A spring unit helps a robot's lower arm to lift. Its rod ends in an eye with a bearing, and this part joins that eye to the arm.

- The arm has two cheeks, each 30 mm thick and 64 mm apart, with 50 mm bores in line. From the outer face of the first cheek to the far side of the second is 124 mm.
- The eye's bearing, 50 mm bore and 23 mm wide, sits midway between them.
- The rod pulls with 24 kN when the arm stands upright and with up to 45 kN when it leans, square to the bores, while the arm swings through 150°. It never goes slack.
- The first cheek's outer face is machined 92 mm across and has four M8 threads on a 72 mm circle.
- The part goes in from that side only, once the eye is in place, and must come out again after years of service.
- Quantity: 1,000 a year.

The pull bends the shaft between the two cheeks. Taken at their middles the span is 94 mm, so the moment is 45,000 × 94 / 4 = 1.06 million N mm. A 50 mm shaft then bears 86 MPa, which is low for 42CrMo4. The cheeks see 22,500 / (50 × 30) = 15 MPa.

I turn it from bar and grind it to 49.98 mm. With 0.02 mm of play it slides through both bores and the bearing without a press once the rod's pull is off it, yet hardly moves under the changing pull.

A flange, 88 mm across and 10 mm thick, stops it at the right depth and takes four M8 screws, which also keep the shaft from turning. Only the flange can be reached later, so an M16 thread in its centre takes a puller. Before the shaft goes in or comes out, the arm must stand upright and be held there, and a jack must take the rod's 24 kN. Drawn under load, the shaft would let the rod snap back and could injure the fitter. The surface is blackened.

CAD program (CadQuery, mm):

```python
"""Eye shaft."""

import math
import cadquery as cq

PITCH = {4: 0.7, 5: 0.8, 6: 1, 8: 1.25, 10: 1.5, 12: 1.75, 16: 2, 20: 2.5, 24: 3, 27: 2, 110: 2, 140: 2}
CLEAR = {4: 4.5, 5: 5.5, 6: 6.6, 8: 9, 10: 11, 12: 13.5, 16: 17.5, 20: 22, 24: 25}
EYE_SHAFT_D = 50
EYE_SHAFT_PLAY = 0.02

EAR_HALF = 62
EYE_RING = (72, 4, 8)

edge = 1
low, high = -2 * EAR_HALF, 10

shaft = (
    cq.Workplane("XY", origin=(0, 0, low))
    .circle((EYE_SHAFT_D - EYE_SHAFT_PLAY) / 2)
    .extrude(-low)
    .faces("<Z")
    .edges()
    .chamfer(edge)
)
flange = cq.Workplane("XY").circle(88 / 2).extrude(high).edges("%CIRCLE").chamfer(edge)

# screws
ring_d, count, screw = EYE_RING
piece = (
    shaft.union(flange)
    .copyWorkplane(cq.Workplane("XY", origin=(0, 0, high)))
    .polarArray(ring_d / 2, 180 / count, 360, count)
    .hole(CLEAR[screw], 11)
)

# puller
d, depth = 16, 24
drill_r = (d - PITCH[d]) / 2
drill_depth = depth + 2 * PITCH[d]
tip_depth = drill_depth + drill_r / math.tan(math.radians(140 / 2))
puller = (
    cq.Workplane("XZ", origin=(0, 0, high))
    .polyline([
        (0, -tip_depth),
        (drill_r, -drill_depth),
        (drill_r, -depth),
        (d / 2, -depth),
        (d / 2, 0),
        (0, 0),
    ])
    .close()
    .revolve(360, (0, 0, 0), (0, 1, 0))
)

result = piece.cut(puller)
```
